For a slurry pump on a dredging robot, design the rotor that drives 70 m³/h of gritty water, with stones up to 14 mm, at 2,200 rpm, anticlockwise seen from above, and up to 57 N m. Water enters through an 80 mm hole in a flat wear plate, the datum; the casing's room above it is 56 mm high and begins 90 mm from the axis; an opening in its roof, 90 mm across and still 66 mm at 64 mm over the plate, takes the hub. The shaft, 20 mm with a 6 mm key 32 mm long, comes down from above, its shim bears on the rotor 64 mm over the plate, and a 33 mm washer with an M8 screw clamps it from below, where the shaft ends 27 mm over the plate. The yearly need is 50.

Stones and fibres call for few, tall vanes and no lower disc to trap them. So this is a semi-open rotor: four vanes 44 mm high hang from an 8 mm disc of 150 mm diameter and clear the wear plate by 1 mm. The passages between them are over 25 mm wide. The rim runs at π × 0.15 × 2,200/60 = 17.3 m/s.

The vanes are 8 mm thick at the disc and sweep back against the rotation. With 1.5 degrees of draft they leave a sand mould cleanly. In sharp corners under the disc the casting could tear as it cools and crack when it is hardened, so 3 mm fillets join the vanes to it. The vanes' tips lie 1 mm inside the rim, which cuts the fillets short there. The casting is 42CrMo4, turned, bored and broached while soft, then hardened against the grit and ground in the bore.

The hub runs from 26 to 64 mm above the plate. Its lower end stands 1 mm past the shaft, so the washer clamps the hub and not the shaft. At 57 N m the key carries 5.7 kN, about 90 MPa on its flank.

The part in CadQuery (millimetres):

```python
"""Impeller."""

import math
import cadquery as cq

KEY = {6: (6, 3.5, 2.8), 8: (7, 4, 3.3), 10: (8, 5, 3.3)}  # DIN 6885 by width: height, depth in shaft, depth in hub
DRAFT = 1.5
IMPELLER_D, VANES, VANE_T, VANE_H, IMPELLER_GAP, IMPELLER_HUB = 150, 4, 8, 44, 1, (26, 64)
VANE_FILLET = 3  # where the vanes meet the disc


def polar(r, degrees):
    return r * math.cos(math.radians(degrees)), r * math.sin(math.radians(degrees))


def keyway(d, width, start, end):
    """A DIN 6885 keyway on a bore's +X side."""
    return cq.Workplane("XY", origin=(0, 0, start)).box(
        d / 2 + KEY[width][2], width, end - start, centered=(False, True, False)
    )


TAPER = math.tan(math.radians(DRAFT))


def vane_section(grow, z):
    """Swept back against the anticlockwise run."""
    line = [cq.Vector(*polar(r, a), z) for r, a in ((34, 0), (55, -44), (IMPELLER_D / 2 - 5, -80))]
    arc = cq.Edge.makeThreePointArc(*line)
    centre, half = arc.arcCenter(), VANE_T / 2 + grow
    outer = [p + (p - centre).normalized() * half for p in line]
    inner = [p - (p - centre).normalized() * half for p in line]
    root = line[0] - arc.tangentAt(0) * half
    tip = line[2] + arc.tangentAt(1) * half
    return cq.Wire.assembleEdges([
        cq.Edge.makeThreePointArc(*outer),
        cq.Edge.makeThreePointArc(outer[2], tip, inner[2]),
        cq.Edge.makeThreePointArc(*inner[::-1]),
        cq.Edge.makeThreePointArc(inner[0], root, outer[0]),
    ])


def impeller_casting():
    shroud, (nose, back) = IMPELLER_GAP + VANE_H, IMPELLER_HUB
    top = shroud + 8
    wide = IMPELLER_D + 4 * VANE_FILLET  # room for the fillets round the vanes' tips, until the rim is cut
    section = [(0, nose), (38, nose), (46, shroud - 4), (54, shroud), (wide, shroud),
               (wide, top), (52, top), (44, back), (0, back)]  # diameter, z
    casting = (
        cq.Workplane("XZ")
        .polyline([(d / 2, z) for d, z in section])
        .close()
        .revolve(360, (0, 0, 0), (0, 1, 0))
    )

    vane = cq.Workplane(obj=cq.Solid.makeLoft(
        [vane_section(0, shroud), vane_section(-VANE_H * TAPER, IMPELLER_GAP)], True
    ))
    for k in range(VANES):
        casting = casting.union(vane.rotate((0, 0, 0), (0, 0, 1), k * 360 / VANES))

    # The vanes' roots are the open arcs under the disc; hub and rim are full circles
    casting = (
        casting.edges()
        .filter(lambda e: abs(e.Center().z - shroud) < 0.01 and (e.endPoint() - e.startPoint()).Length > 1)
        .fillet(VANE_FILLET)
    )
    rim = (
        cq.Workplane("XY", origin=(0, 0, shroud - VANE_FILLET))
        .circle(IMPELLER_D)
        .circle(IMPELLER_D / 2)
        .extrude(top - shroud + VANE_FILLET)
    )
    return casting.cut(rim)


result = (
    impeller_casting()
    .cut(cq.Workplane("XY").circle(20 / 2).extrude(IMPELLER_HUB[1]))
    .cut(keyway(20, 6, *IMPELLER_HUB))
)
```
